A rack switch has four fan modules side by side under its lid, at the rear. This part closes the slit between lid and modules to air and radio noise.

- Datum: the lid's underside, the middle of its width, and the chassis's rear face.
- The modules' tops lie 1.1 mm below the lid. They are steel, painted like the lid, and slide in and out from the rear, under the part.
- The bays' side walls stand higher, but are notched to the same 1.1 mm. The notches are 4 mm long from front to rear, centred 20 mm ahead of the rear face.
- The bays reach 214 mm to each side; the chassis walls stand at 216.8 mm.
- It stays on the lid when the lid comes off.
- 2,000 a year.

The part must conduct, fill a 1.1 mm slit and still let a fan module slide beneath it, so it is a strip of foam with a conductive skin and an adhesive back that holds it to the lid.

It is 1.6 mm thick. The slit squeezes it by 0.5 mm, or 31%, which takes up sheet-metal tolerances without gripping the modules hard. Its width of 3 mm leaves 0.5 mm on each side in the 4 mm notches, so it runs through the bay walls without being pinched.

One strip of 428 mm spans all four bays, from -214 to +214 mm, with no joints to leak, and ends 2.8 mm short of each chassis wall. A plain rectangle wastes almost nothing on a steel-rule die, which is cheap to make and quick to change. The modules' tops must be bare metal where the foam touches. So must the lid's underside where the strip is stuck, and the adhesive must conduct too, or the strip stops air but not radio noise. The foam's core must conduct as well, since the die leaves no skin on the strip's sides to join its two faces. Lid and modules are painted, so each needs a band 5 mm wide, centred 20 mm ahead of the rear face, masked before painting. Plain steel would rust there and lose contact, so both must be made of galvanised sheet.

The part in CadQuery (millimetres):

```python
"""Rear gasket. The origin is the middle of its underside, 1.6 mm below the lid and 20 mm ahead of the rear face; the top sticks to the lid."""

import cadquery as cq

REAR_GASKET = (428, 3, 1.6)

result = cq.Workplane("XY").box(*REAR_GASKET, centered=(True, True, False))
```
